Design the former for a contactor's 220 V coil, 20,000 a year. Datum: the core's yoke at z 0, centred on its middle pole.
- Core: pole 24 × 16 mm (x, y), 18 mm high; outer legs begin at y ±19. The armature's matching pole enters from above and moves 6 mm.
- Winding: 2,200 turns of 0.236 mm wire. The inner lead leaves at the bottom, towards +x.
- Housings: clamp it at z 28.5, by walls from x ±39 to ±43 and by 3 mm ribs at x ±20 that start at y ±18.3. The walls' recess is 37.6 mm wide and 2 mm deep.
- Return springs: 8.6 mm inside, standing at x ±27, z 28.5.
- Terminals: 1.2 mm brass strips under z 26.5, with 3.2 mm holes at x 35, y ±9.
- Load: the core pushes up with 97 N.
- Must resist flame.

Besides holding wire, this part passes the core's push to the housing and carries springs and terminals. I chose flame-retardant, glass-filled PA6: it is stiff in thin walls, and as a thermoplastic its pegs can be heat staked over the terminals.

The tube is 27 × 19 mm outside, with walls of 1.05 to 1.3 mm. At the thinnest end it sees 97 N / 92 mm² = 1.1 MPa. The bore widens towards the armature, which gives the tool its draft and the moving pole more room.

The winding space is 7.5 × 25 mm. The wire needs 2,200 × 0.236² = 123 of its 188 mm². The cheeks stop 0.5 mm from the core's legs, and a slot in the lower one lets the inner lead out under the turns.

The upper cheek is 2 mm thick and runs out to 85 mm, under the housing's walls. Four small pads reach under the ribs. Pegs 8 mm across centre the springs. Two slides in the tool form the winding space.

The part in CadQuery (millimetres):

```python
"""Bobbin. Its upper cheek runs out as wings, which seat the return springs and are held down by the upper housing's wall and ribs.

z 0 is the underside of the contactor's housing here; the brief's datum, the top of the core's yoke, is at z 15.
"""

from math import radians, tan
import cadquery as cq

DRAFT = 0.5
PLAY = 0.3
PITCH = 20
BODY_X = 43
FLOOR = 4
SPLIT = 43.5
TONGUE = 16
STACK = 24
YOKE = 9
PAD_T, PAD_SQUEEZE = 3, 1
CORE_Z = FLOOR + PAD_T - PAD_SQUEEZE
BOBBIN_Z, BOBBIN_WALL, CHEEK_T, WING_T, CHEEK, BUILD = CORE_Z + YOKE, 1.2, 1.5, 2, 18.5, 7.5
TUBE_X, TUBE_Y = STACK / 2 + PLAY + BOBBIN_WALL, TONGUE / 2 + PLAY + BOBBIN_WALL
CHEEK_X, RIB_SEAT = TUBE_X + BUILD + 1, (8, 25)
LEAD_Y = 5
LEAD_SLOT = 2
STRIP_T = 1.2
PEG_D, PEG_HEAD = 3, (5, 1.5)
COIL_TERMINAL_Y = 9
PEG_X = 35
COIL_TERMINAL_Z = SPLIT - WING_T - STRIP_T
RETURN_X = 27


def slab(half_x, half_y, r, z0, z1, places=((0, 0),)):
    """Upright plates with rounded corners, centred on the places."""
    return (
        cq.Workplane("XY", origin=(0, 0, z0))
        .pushPoints(places)
        .rect(2 * half_x, 2 * half_y)
        .extrude(z1 - z0)
        .edges("|Z")
        .fillet(r)
    )


def pocket(half_x, half_y, floor, mouth, r=1):
    """The steel that forms a moulded pocket, sized at its floor."""
    depth = mouth - floor
    g = depth * tan(radians(DRAFT))
    outline = cq.Sketch().rect(2 * (half_x + g), 2 * (half_y + g)).vertices().fillet(r + g)
    down = cq.Plane(origin=(0, 0, mouth), xDir=(1, 0, 0), normal=(0, 0, -1))
    return cq.Workplane(down).placeSketch(outline).extrude(depth, taper=DRAFT)


def pins(places, d, z0, z1):
    return cq.Workplane("XY", origin=(0, 0, z0)).pushPoints(places).circle(d / 2).extrude(z1 - z0)


staked = True

wing, pegs = SPLIT - WING_T, [(PEG_X, -COIL_TERMINAL_Y), (PEG_X, COIL_TERMINAL_Y)]
head = PEG_HEAD[0] if staked else PEG_D
springs = [(-RETURN_X, 0), (RETURN_X, 0)]

lead_slot = (
    cq.Workplane("XY", origin=(0, 0, BOBBIN_Z))
    .center((TUBE_X + CHEEK_X) / 2, LEAD_Y)
    .rect(CHEEK_X - TUBE_X, LEAD_SLOT)
    .extrude(CHEEK_T)
)
spring_seats = (
    cq.Workplane("XY", origin=(0, 0, SPLIT))
    .pushPoints(springs)
    .circle(8 / 2)
    .circle(5 / 2)
    .extrude(2)
)

bobbin = (
    slab(CHEEK_X, CHEEK, 3, BOBBIN_Z, BOBBIN_Z + CHEEK_T)
    .cut(lead_slot)  # the start lead comes out under the turns
    .union(slab(TUBE_X, TUBE_Y, BOBBIN_WALL, BOBBIN_Z, wing))
    .union(slab(BODY_X - 0.5, CHEEK, 1, wing, SPLIT))
    .union(slab(RIB_SEAT[0] / 2, RIB_SEAT[1], 1, wing, SPLIT, [(-PITCH, 0), (PITCH, 0)]))
    .cut(pocket(TUBE_X - BOBBIN_WALL - 0.1, TUBE_Y - BOBBIN_WALL - 0.1, BOBBIN_Z, SPLIT, r=0.3))
    .union(spring_seats)
    .union(pins(pegs, PEG_D, COIL_TERMINAL_Z, wing))
    .union(pins(pegs, head, COIL_TERMINAL_Z - PEG_HEAD[1] * (PEG_HEAD[0] / head) ** 2, COIL_TERMINAL_Z))
)

result = bobbin
```
